- Carries four wheels and their gearmotor at a shuttle's end; a crank roller pushes it down 30 mm.
- Datum: end wall's outer face; y 0 at mid-width; z 0 at the lane surface, beam up.
- Roller: 40 x 21 mm, 34 to 55 mm out, on a 15 mm radius about y 0, z 104.
- Two carriages, 60 mm wide, faces 40 mm out, at y ±260, z 89.5; four M8 each, 40 x 40 mm.
- Wheel pins: z 76.5, y ±195 and ±318.7, 20 mm in diameter, 16.9 mm across flats; each slides 1 mm inward, 7 outward.
- Gearmotor: y -96.5, z 62; pilot 30 mm, M5 on 48 x 48 mm.
- M12 switches at y -96.5, faces 35 mm out: one, at z 112, sees metal when up; another, at z 91, none when down.
- Cables pass near y 122, z 80.
- Room: 32 to 55 mm out, z 19 to 145.
- Load: 9.5 kN; one wheel may hang over a gap.
- 400 yearly.

The roller pushes at mid-width and the wheels push back near the ends, so this is a beam in bending. With one inner wheel over a gap the middle sees 1.35 kN m. Under the roller's slot 70.8 mm of height remain; at 15 mm thick that gives 108 MPa, well within C45.

The slot is 40.2 mm wide and 73 mm long, for the roller's sideways travel. Its floor takes the load and is induction hardened. Only 4.5 mm lie above it, since the roof merely lifts the bogie.

Carriage seats 3 mm deep are milled in the back, and their flanks keep the carriages from turning. Counterbores sink the screw heads until only 1 mm stands proud of the front face. The pins' slots are 28 x 17 mm.

A notch with its floor at z 114 serves both switches. A 47 x 56 mm window passes the cables.

Plasma cuts the outline from plate; milling finishes every working face.

The part in CadQuery (millimetres):

```python
"""Bogie beam. The crank's roller runs in the middle slot, whose floor is hardened.
Drawn flat: x is the brief's y, y is its z, and z 0 is the beam's back, 37 mm out from the end wall."""

import math
import cadquery as cq

BOTH = (-1, 1)
CLEAR = {3: 3.2, 4: 4.5, 5: 5.5, 6: 6.6, 8: 9, 10: 11}
TRACK_ROLLER_D = 40  # NATV17, crowned; its washers are fast on the inner ring, so a circlip may hold it
AISLE_CHAIN_PITCH = 9.525  # ISO 606 06B-1
HEIGHT = 150
END_WINDOW_AT = (122, 72)
SPIGOT_PLAY = 0.06
SLOT_PLAY = 0.2
CHANGE_Z = 104
CHANGE_CRANK_THROW = 15
AISLE_INNER_Y = 195  # two pairs of wheels on each bogie; a pair is rigid, so that one wheel carries the other over the gaps in the rail
AISLE_Y = AISLE_INNER_Y + 13 * AISLE_CHAIN_PITCH - 0.125  # 56 links, with slack
RAIL_Y = 260  # between the wheels of a pair and beside an inner wall, so that neither beam nor end wall is twisted
RAIL_Z = 74.5
CARRIAGE_Z, CARRIAGE_HOLES = RAIL_Z + CHANGE_CRANK_THROW, (40, 40)
CARRIAGE_W = 60
CARRIAGE_SEAT = 3
CARRIAGE_PLAY = 0.1
BEAM_T = 15
BEAM_WINDOW, BEAM_WINDOW_AT = (47, 56, 17.5), (END_WINDOW_AT[0], 80)
PIN_SPIGOT = 20
PIN_SLOT_W = 17
PIN_SLIDE = (-1, 7)
FLANGE_D = 130
FLANGE_CLEAR = 11.5  # over the lane's running plane when up; when down, the lane wheels hang 11 clear
AISLE_Z = FLANGE_D / 2 + FLANGE_CLEAR
AISLE_PINION_AT = (-96.5, 62)  # 44 and 84 links, with slack
AISLE_MOTOR_PILOT, AISLE_MOTOR_BOLTS, AISLE_MOTOR_SCREW = 30, 48, 5
BEAM_NOTCH_W = 36
BEAM_NOTCH_Z = 114


def grid(across, up, centre=(0, 0)):
    return [(centre[0] + a * across / 2, centre[1] + b * up / 2) for a in BOTH for b in BOTH]


def rounded_cutter(spots, width, height, radius):
    return cq.Workplane("XY").pushPoints(spots).rect(width, height).extrude(BEAM_T).edges("|Z").fillet(radius)


CARRIAGE_SCREW_SPOTS = [spot for s in BOTH for spot in grid(*CARRIAGE_HOLES, (s * RAIL_Y, CARRIAGE_Z))]
AISLE_SPOTS = [(y, AISLE_Z) for y in (-AISLE_Y, AISLE_Y, -AISLE_INNER_Y, AISLE_INNER_Y)]  # near the pinion and far from it: two with a flange, two without
BEAM_SLOT_Z, BEAM_SLOT = CHANGE_Z + CHANGE_CRANK_THROW - SLOT_PLAY / 2, 2 * CHANGE_CRANK_THROW + 3
COUNTERBORE = (15, 7)
PIN_SLOTS = [(y + math.copysign(sum(PIN_SLIDE) / 2, y), z) for y, z in AISLE_SPOTS]
AISLE_SCREW_SPOTS = grid(AISLE_MOTOR_BOLTS, AISLE_MOTOR_BOLTS, AISLE_PINION_AT)

half = [(290, 28), (352, 48), (352, 103), (290, 126), (60, 143.5)]
slot_w = TRACK_ROLLER_D + SLOT_PLAY
roller_slot = cq.Workplane("XY").center(0, BEAM_SLOT_Z).slot2D(BEAM_SLOT + slot_w, slot_w).extrude(BEAM_T)
window = rounded_cutter([BEAM_WINDOW_AT], *BEAM_WINDOW)
notch = rounded_cutter([(AISLE_PINION_AT[0], BEAM_NOTCH_Z + HEIGHT / 2)], BEAM_NOTCH_W, HEIGHT, 8)
pin_slots = rounded_cutter(PIN_SLOTS, PIN_SPIGOT + PIN_SLIDE[1] - PIN_SLIDE[0], PIN_SLOT_W, 5.5)
# both flanks of its seat keep a carriage from turning
seats = (
    cq.Workplane("XY")
    .pushPoints([(s * RAIL_Y, CARRIAGE_Z) for s in BOTH])
    .box(CARRIAGE_W + CARRIAGE_PLAY, HEIGHT, 2 * CARRIAGE_SEAT)
)

beam = (
    cq.Workplane("XY")
    .polyline(half + [(-y, z) for y, z in half[::-1]])
    .close()
    .extrude(BEAM_T)
    .edges("|Z")
    .fillet(12)
    .cut(roller_slot)
    .cut(window)
    .cut(notch)
    .cut(pin_slots)
    .cut(seats)
    .faces(">Z")
    .workplane(origin=(0, 0, 0))
    .pushPoints([AISLE_PINION_AT])
    .hole(AISLE_MOTOR_PILOT + SPIGOT_PLAY)
    .pushPoints(AISLE_SCREW_SPOTS)
    .hole(AISLE_MOTOR_SCREW)
    .pushPoints(CARRIAGE_SCREW_SPOTS)
    .cboreHole(CLEAR[8], *COUNTERBORE)
)

result = beam
```
